A lever on the back of a bandsaw turns a cam that drops the band's tension. This part holds the cam and limits the lever.

Datum: the cam's axis, at the rear face of the frame's 6 mm back plate; distances run backwards from there. Angles are seen from the front, from the right, upwards.

- The cam drum is 49.9 mm across. It runs in a bush 55 mm outside and 20 mm long, next to the plate.
- The bush carries 8.3 kN downwards.
- A cover closes the far end, 50 mm from the plate. It holds the cam's other bearing, which pushes up with 2.8 kN, and comes off for assembly. It will copy this part's screw pattern.
- The lever is an 18 mm bar through the drum, 30 mm from the plate. It swings from -4 to 116 degrees and must stop firmly at both ends, with 300 N at 350 mm.
- Permanently fixed to the plate. 400 a year.

Bearing, lever stop and cover seat all lie round one axis, so one thick ring does all three. It is S235, turned and milled, then welded to the back plate, which suits a load of 8.3 kN that never needs undoing.

The ring is 84 mm outside and 50 mm long, with a 55 mm bore for the bush right through. The wall of 14.5 mm has room for the cover's screws.

The first 20 mm stay a full ring, so the bush is held all round. Beyond that a notch is open to the far end, and the lever swings in it with 1 mm to spare beside the full ring. The notch's ends lie against the bar at -4 and 116 degrees. At a mean radius of 35 mm they take 300 x 350 / 35 = 3 kN.

Three M6 threads, 14 mm deep, sit at 165, 240 and 315 degrees, in the part of the wall that the notch leaves.

CAD program (CadQuery, mm):

```python
"""Cam housing. The ends of the notch stop the lever."""

import cadquery as cq
from math import cos, radians, sin

CAM_D = 50
PAST_CENTRE = 4
RELEASE = 120
CAM_BUSH = (CAM_D, 55, 20)
HOUSING_D = 84
HOUSING_L = 50
LEVER_D = 18
LEVER_Y = 30
CAM_SCREWS = [(34.5 * cos(radians(a)), 34.5 * sin(radians(a))) for a in (165, 240, 315)]


def front(y):
    """A sketch plane at y, with x to the right and z up; it faces the operator."""
    return cq.Workplane("XZ", origin=(0, y, 0))


def turned(x, y, angle):
    """A sketch point turned about the cam's axis."""
    a = radians(angle)
    return (x * cos(a) - y * sin(a), x * sin(a) + y * cos(a))


r, far = LEVER_D / 2, HOUSING_D
ends = [turned(x, y, a - PAST_CENTRE) for x, y, a in ((0, -r, 0), (far, -r, 0), (2 * far, 0, RELEASE / 2), (far, r, RELEASE), (0, r, RELEASE))]

housing = front(HOUSING_L).circle(HOUSING_D / 2).circle(CAM_BUSH[1] / 2).extrude(HOUSING_L)
notch = front(HOUSING_L).polyline(ends).close().extrude(HOUSING_L - LEVER_Y + r + 1)
screws = front(HOUSING_L).pushPoints(CAM_SCREWS).circle(6 / 2).extrude(14)

result = housing.cut(notch).cut(screws)
```
